A plastic petrol tank hangs beside two legs of a drone. Its front mount is fixed; this is the rear one, which must carry the tank and still let it grow.

Datum is the leg's axis, with x toward the tank and y along it. The leg is a 25 mm tube with a 1 mm wall and a 5.5 mm hole facing the tank. The tank is 104 mm in diameter, its axis at x = 78. Two M5 screws run along x from a cap behind the leg into inserts in the tank, 46 mm apart. Each insert has a 10 mm flange, 1 mm proud of the tank.

Nominally the inserts' midpoint lies 2 mm ahead of the leg. Moulding scatter, heat and fuel may shift it 3 mm forward or 7 mm back. Landing puts about 110 N down the leg on each mount. Petrol will be spilt on it. 60 a year.

The shape joins two crossing cylinders, and 60 a year don't pay for a mould, so it is printed in PA12 powder, which also stands petrol.

One side is half of a 25.1 mm bore for the leg, and the other is hollowed to the tank's round. The body flares from 26 to 44 mm in height to cradle the tank. A printed 5 mm peg enters the leg's hole and carries the load: 110 N on 19.6 mm² is under 6 MPa, so nothing depends on clamping friction.

The screw holes are slots, 5.5 mm wide with 12 mm of travel. As the inserts start 2 mm ahead of the middle, the tank may be 4 mm short or 8 mm long. Wider recesses give the insert flanges a floor to slide on, 1 mm clear of the tank's surface. A 20 mm wide pocket toward the tank saves powder and mass.

CAD program (build123d, mm):

```python
"""Sliding saddle. The rear one. The inserts' flanges slide on the floors of its slots as the tank warms and swells."""

from build123d import *

UP = (Align.CENTER, Align.CENTER, Align.MIN)
X = Vector(1, 0, 0)
Y = Vector(0, 1, 0)
CUT = Mode.SUBTRACT
SIDES = (1, -1)
LEG_D = 25
TANK_D = 104
TANK_OFF_LEG = 78
CLAMP_HIGH = 26
CLAMP_HALF = 27
EAR_HIGH = 16
CLAMP_BORE = LEG_D + 0.1
SADDLE_PEG = 5
SLIDE_SCREWS = 23
SLIDE = 6
SLIDE_HALF = 36


def pair(pitch, x=0, y=0):
    return [(x + s * pitch / 2, y) for s in SIDES]


def aim(at, way):
    return Plane(origin=at, z_dir=way).location


def peg(d, at, way, length, mode=Mode.ADD):
    """A cylinder from a point along a direction."""
    with Locations(aim(at, way)):
        Cylinder(d / 2, length, align=UP, mode=mode)


def block(size, at=(0, 0, 0), radius=0, mode=Mode.ADD):
    """A box that stands on a point, with round upright corners."""
    with BuildSketch(Plane(origin=at)) as base:
        RectangleRounded(size[0], size[1], radius) if radius else Rectangle(size[0], size[1])
    extrude(base.sketch, size[2], mode=mode)


SADDLE_SEAT = TANK_OFF_LEG - TANK_D / 2 - 1


def screw_slots(d, x, deep, half_pitch, slide):
    """A clamp's two holes along x, drawn out to slots along the tank."""
    with BuildSketch(Plane.YZ.offset(x)) as slots:
        with Locations(*pair(2 * half_pitch)):
            SlotCenterToCenter(2 * slide, d)
    extrude(slots.sketch, deep, mode=CUT)


half = SLIDE_HALF
half_pitch = SLIDE_SCREWS
slide = SLIDE

with BuildPart() as part:
    with BuildSketch(Plane.XZ):
        Polygon((0, -CLAMP_HIGH / 2), (14, -CLAMP_HIGH / 2), (31, -22), (31, 22), (14, CLAMP_HIGH / 2), (0, CLAMP_HIGH / 2), align=None)
    extrude(amount=CLAMP_HALF, both=True)
    Box(SADDLE_SEAT + 2, 2 * half, EAR_HIGH, align=(Align.MIN, Align.CENTER, Align.CENTER))
    peg(TANK_D, (TANK_OFF_LEG, -half, 0), Y, 2 * half, CUT)
    Cylinder(CLAMP_BORE / 2, 60, mode=CUT)
    peg(SADDLE_PEG, (LEG_D / 2 - 3, 0, 0), X, 5)
    block((20, 20, 20), (26, 0, -10), 3, CUT)  # hollow toward the tank
    screw_slots(5.5, 0, 40, half_pitch, slide)
    screw_slots(11, SADDLE_SEAT, 10, half_pitch, slide)

result = part.part
```
